Design the front half of the housing at the head of a mower's charging dock. In mm: x from the plate's front edge toward the mower, y from centre, z from the ground.
- Seat: z 37, x 5 to 103, y ±162; 4.2 tapping screws from below at (11.3, ±105).
- Rear half: meets it at x 75 at the foot and x 68 at z 167; its middle, 134 wide, meets it at x 80 on the sides, up to z 205; on the roof the seam slants from x 80 at y ±57 to x 82 at y ±55, bends there toward x 85 at y ±47 and runs straight between, at z 207. Four 4.2 screws from behind, y ±88, z 56 and 122, seating at x 34.
- Board 90 × 48: seats at x 25; 2.9 screws at y ±40, z 95 and 133.
- Two 53 mm caps on seats at (43, ±120), z 143.3; 4.2 screws from below.
- Snap-in terminal: opening 26 × 12 at z 63, face x 17, wall 2.5.
- Supply socket: at y 50, up to z 55; 13 wide at the foot, 11 at the top.

Docking pushes 118 N at z 142 through the rear half. Outdoors; 30,000 a year.

The board and the rear half are screwed on from behind, so the part is an open shell. I mould it in PP, which stands rain and lets the terminal snap in. The grade must be black and UV-stabilised, as plain PP turns brittle in the sun. The mould opens along x, and the side walls spread by 0.9 mm over 70 mm toward the open back as draft.

Walls are 2.5 mm. Four 8.6 mm bosses reach x 34 for the rear half and four of 6.4 mm reach x 25 for the board, so both seat on moulded faces. Two blocks at the foot take the front screws.

The terminal lies in a tapered recess, 12 mm behind the front face's foot. Each cap seat carries a ring about 4 mm high that centres the cap and keeps running water from the screw hole. Slides form these seats, the foot and a small window in each side. The hood carries two shallow fields.

The model, in CadQuery:

```python
"""Tower."""

import math
import cadquery as cq

SMALL_PILOT = 2.3
SMALL_BOSS = 6.4
LARGE_PILOT = 3.3
LARGE_CLEAR = 4.5
LARGE_BOSS = 8.6
PLINTH_SEAT = 37
TOWER_WALL, TOWER_FRONT, TOWER_HALF, TOWER_LEAN = 2.5, 5, 161, 3
SHOULDER_Z, TOWER_CORNER, TOWER_BEVEL = 143, 31, 7
HOOD_HALF, HOOD_BROW, HOOD_RISE, HOOD_NOSE, HOOD_BLEND = 67, 180, 0.37, 99, 13
CAPS = [(43, -120), (43, 120)]
BACK_PROFILE = [(-20, 0, 0), (82, 0, 0), (73, 166, 8), (HOOD_NOSE + 9, 189, 0), (HOOD_NOSE + 9, 214, 0), (-20, 214, 0)]  # x, z, radius
TOWER_SEAM = [(75.5, 30), (68, 167), (80.3, 177), (80.3, 215)]  # x, z
HOOD_SEAM = [(78, 60), (82.3, 55), (84.8, 47)]  # along the hood's ridge
BADGES = [[(40, 47, -0.1), (73, 44, 0.7)], [(45, 39, 0), (68, 37, 0.95)]]  # x, half width, depth
RECESS_X, TERMINAL_Z, TERMINAL = 17, 63, (32, 18)
CABLE_NOTCH, LATCH_WINDOW = (50, 55, 12), (53, 63, 48, 61)
FRONT_SCREWS = [(11.3, -105), (11.3, 105)]  # up through the plinth
TOWER_SCREWS, TOWER_JOINT = [(y, z) for y in (-88, 88) for z in (56, 122)], 34  # y, z
DOCK_BOARD_AT = (25, 114)
DOCK_BOARD_HOLES = [(a, b) for a in (-40, 40) for b in (-19, 19)]


def slope(degrees):
    return math.tan(math.radians(degrees))


def both(half):
    """A closed outline from its half at y >= 0."""
    half = [p for p in half if p[1]]
    return half + [(p[0], -p[1], *p[2:]) for p in reversed(half)]


def oblong(x0, x1, y0, y1, r=0):
    return [(x0, y0, r), (x1, y0, r), (x1, y1, r), (x0, y1, r)]


def inset(corners, by):
    """The outline moved inward, its corner radii following."""
    spots = [cq.Vector(c[0], c[1], 0) for c in corners]
    hand = math.copysign(1, sum(a.cross(b).z for a, b in zip(spots, spots[1:] + spots[:1])))
    out = []
    for k, (p, c) in enumerate(zip(spots, corners)):
        a, b = (p - spots[k - 1]).normalized(), (spots[(k + 1) % len(spots)] - p).normalized()
        q = p + cq.Vector(-a.y - b.y, a.x + b.x, 0) * (hand * by / (1 + a.dot(b)))
        r = c[2] if len(c) > 2 else 0
        out.append((q.x, q.y, max(r - by * math.copysign(1, a.cross(b).z * hand), 0.3) if r else 0))
    return out


def sides(corners, z):
    """The lines and arcs through corners (x, y) or (x, y, radius)."""
    spots, bends = [cq.Vector(c[0], c[1], z) for c in corners], []
    for k, (p, c) in enumerate(zip(spots, corners)):
        r = c[2] if len(c) > 2 else 0
        if not r:
            bends.append((p,))
            continue
        a, b = (spots[k - 1] - p).normalized(), (spots[(k + 1) % len(spots)] - p).normalized()
        half = a.getAngle(b) / 2
        reach = r / math.tan(half)
        bends.append((p + a * reach, p + (a + b).normalized() * (r / math.sin(half) - r), p + b * reach))
    edges = []
    for this, after in zip(bends, bends[1:] + bends[:1]):
        if len(this) > 1:
            edges.append(cq.Edge.makeThreePointArc(*this))
        edges.append(cq.Edge.makeLine(this[-1], after[0]))
    return edges


def flank(a, b):
    """The face between two sides: a plane or a cone."""
    if a.geomType() == "LINE":
        corners = [a.startPoint(), a.endPoint(), b.endPoint(), b.startPoint()]
        return cq.Face.makeFromWires(cq.Wire.makePolygon(corners, close=True))
    centre = a.arcCenter()
    axis = (a.startPoint() - centre).cross(a.tangentAt(0))
    profile = cq.Wire.makePolygon([centre, a.startPoint(), b.startPoint(), b.arcCenter()], close=True)
    wedge = cq.Solid.revolve(profile, [], math.degrees(a.Length() / a.radius()), centre, centre + axis)
    return cq.Workplane(obj=wedge).faces("not %PLANE").val()


def placed(solid, on):
    return solid.moved(cq.Location(cq.Plane.named(on)))


def stack(*levels, on="XY"):
    """A solid through outlines, each with its height."""
    rings = [sides(*level) for level in levels]
    faces = [flank(a, b) for low, high in zip(rings, rings[1:]) for a, b in zip(low, high)]
    ends = [cq.Face.makeFromWires(cq.Wire.assembleEdges(ring)) for ring in (rings[0], rings[-1])]
    return placed(cq.Solid.makeSolid(cq.Shell.makeShell(faces + ends)).fix(), on)


def prism(corners, z0, z1, on="XY"):
    """The outline at z0 drawn out to z1."""
    wire = cq.Wire.assembleEdges(sides(corners, z0))
    return placed(cq.Solid.extrudeLinear(wire, [], cq.Vector(0, 0, z1 - z0)), on)


def pegs(spots, z0, z1, d, draft=0, on="XY"):
    """Round bosses or holes of diameter d at z0, narrowing toward z1."""
    high, way = abs(z1 - z0), cq.Vector(0, 0, math.copysign(1, z1 - z0))
    places = [cq.Vector(p[0], p[1], z0) for p in spots]
    if draft:
        solids = [cq.Solid.makeCone(d / 2, d / 2 - high * slope(draft), high, p, way) for p in places]
    else:
        solids = [cq.Solid.makeCylinder(d / 2, high, p, way) for p in places]
    return placed(cq.Compound.makeCompound(solids), on)


SIDE = "XZ"  # outlines in x and z; heights run toward -y
END = "YZ"  # outlines in y and z; heights run along x


def tower_face(z):
    return TOWER_FRONT + (z - PLINTH_SEAT) * slope(TOWER_LEAN)


def tower_form(depth):
    """Shoulders and hood as one bevelled form, at a depth under the face; it runs on past the back."""
    foot, top = PLINTH_SEAT - 10 - depth, 240
    profile = [(tower_face(0), 0, 0), (tower_face(HOOD_BROW), HOOD_BROW, 36), (140, HOOD_BROW + (140 - tower_face(HOOD_BROW)) * HOOD_RISE, 0), (140, 0, 0)]
    front = [(190, 0, 0), (190, SHOULDER_Z, 0), (HOOD_HALF + 1, SHOULDER_Z, HOOD_BLEND), (HOOD_HALF - 1, top, 0)]
    front = front + [(-y, z, r) for y, z, r in reversed(front)]
    plan = both([(TOWER_FRONT, TOWER_HALF - 1, TOWER_CORNER), (130, TOWER_HALF + 0.6, 0)])
    plan_at = lambda z: inset(plan, depth + (z - PLINTH_SEAT) * slope(TOWER_LEAN))
    form = (
        cq.Workplane(obj=stack((plan_at(foot), foot), (plan_at(top), top)))
        .intersect(prism(inset(profile, depth), -200, 200, on=SIDE))
        .intersect(stack((inset(front, depth + 0.8), 0), (inset(front, depth - 0.8), 135), on=END))
    )
    faces = form.faces().vals()

    def on_ridge(edge):
        middle = edge.positionAt(0.5)
        return middle.z > SHOULDER_Z - 6 and middle.x < 105 and not smooth(faces, edge)

    return form.edges().filter(on_ridge).chamfer(TOWER_BEVEL - depth * 0.58)


def smooth(faces, edge):
    """Whether the two faces at an edge run into each other."""
    normals = [f.normalAt(edge.positionAt(0.5)) for f in faces if any(edge.isSame(e) for e in f.Edges())]
    return math.degrees(normals[0].getAngle(normals[-1])) < 10


def tower_body(depth):
    """The whole tower, closed at the back and with the terminal's recess, at a depth under the face."""
    nose = inset(both([(-40, HOOD_HALF + 9, 0), (HOOD_NOSE, HOOD_HALF + 9, 30)]), depth)
    mouth, floor = oblong(-43, 43, 22, 98), oblong(-24, 24, TERMINAL_Z - 14, TERMINAL_Z + 15)
    tower = (
        tower_form(depth)
        .intersect(prism(inset(BACK_PROFILE, depth), -200, 200, on=SIDE))
        .cut(prism(oblong(40, 130, -90, 90), 170, 220).cut(stack((nose, 169), (nose, 190), (inset(nose, 20), 214))))
        .cut(stack((inset(mouth, -depth * 0.45), 3 + depth), (inset(floor, -depth * 0.45), RECESS_X + depth), on=END))
    )
    if not depth:
        tower = tower.cut(cq.Workplane("XY").box(400, 500, PLINTH_SEAT, centered=(True, True, False)))
    return tower


def behind_seam():
    return prism(TOWER_SEAM + [(260, 215), (260, 30)], -200, 200, on=SIDE).cut(prism(both(HOOD_SEAM), 190, 240))


def dock_board_spots():
    return [(y, z + DOCK_BOARD_AT[1]) for y, z in DOCK_BOARD_HOLES]


def latch_window():
    x0, x1, z0, z1 = LATCH_WINDOW
    middle = (z0 + z1) / 2
    panes = [prism(oblong(x0 + 2, x1 - 2, a, b), 150, 170, on=SIDE) for a, b in ((z0 + 1.5, middle - 0.8), (middle + 0.8, z1 - 1.5))]
    return prism(oblong(x0, x1, z0, z1), TOWER_HALF - 2.3, 170, on=SIDE).fuse(*panes)


def badge_fields():
    """The two shallow fields on the hood, one inside the other, which fade out toward the front."""
    hood = lambda x: HOOD_BROW + (x - tower_face(HOOD_BROW)) * HOOD_RISE
    return [stack(*((oblong(-y, y, hood(x) - deep, 220), x) for x, y, deep in field), on=END) for field in BADGES]


def cable_notch():
    y, z, wide = CABLE_NOTCH
    return [(y - wide / 2 - 0.5, PLINTH_SEAT), (y + wide / 2 + 0.5, PLINTH_SEAT), (y + wide / 2 - 0.5, z, 5), (y - wide / 2 + 0.5, z, 5)]


def front_boss(x, y):
    face = lambda half, high: oblong(y - half, y + half, PLINTH_SEAT - 1, PLINTH_SEAT + high)
    return stack((face(4.3, 14), x - 5), (face(4.1, 13.8), x + 1.8), (face(1.8, 13.7), x + 4.2), on=END)


def front_pilots(d):
    return pegs(FRONT_SCREWS, PLINTH_SEAT - 0.5, PLINTH_SEAT + 11.5, d, 0.5)


def make_tower():
    cavity = (
        tower_body(TOWER_WALL)
        .cut(pegs(TOWER_SCREWS, TOWER_JOINT, 0, LARGE_BOSS, -0.5, on=END))
        .cut(pegs(dock_board_spots(), DOCK_BOARD_AT[0], 0, SMALL_BOSS, -0.5, on=END))
    )
    for spot in FRONT_SCREWS:
        cavity = cavity.cut(front_boss(*spot))

    tower = tower_body(0).cut(cavity).cut(behind_seam()).cut(front_pilots(LARGE_PILOT + 0.15))
    for y, z in TOWER_SCREWS:
        tower = tower.cut(pegs([(y, z)], TOWER_JOINT, tower_face(z) + TOWER_WALL, LARGE_PILOT + 0.15, 0.5, on=END))
    tower = tower.cut(pegs(dock_board_spots(), DOCK_BOARD_AT[0], 13, SMALL_PILOT + 0.1, 0.5, on=END))

    cap = (
        cq.Workplane("XZ")
        .polyline([(0, SHOULDER_Z - 1.5), (24, SHOULDER_Z - 1.5), (23.7, SHOULDER_Z + 4), (21.7, SHOULDER_Z + 4), (21.5, SHOULDER_Z + 0.3), (0, SHOULDER_Z + 0.3)])
        .close()
        .revolve(360, (0, 0, 0), (0, 1, 0))
    )
    for x, y in CAPS:
        tower = tower.union(cap.translate((x, y, 0)))
    tower = tower.cut(pegs(CAPS, SHOULDER_Z - 4, SHOULDER_Z + 1, LARGE_CLEAR))

    terminal = (
        cq.Workplane("YZ", origin=(RECESS_X - 1, 0, TERMINAL_Z))
        .rect(TERMINAL[0] - 6, TERMINAL[1] - 6)
        .extrude(5)
    )
    tower = tower.cut(prism(cable_notch(), 0, 12, on=END)).cut(terminal)

    window = latch_window()
    for tool in [window, window.mirror("XZ"), *badge_fields()]:
        tower = tower.cut(tool)
    return tower


result = make_tower()
```
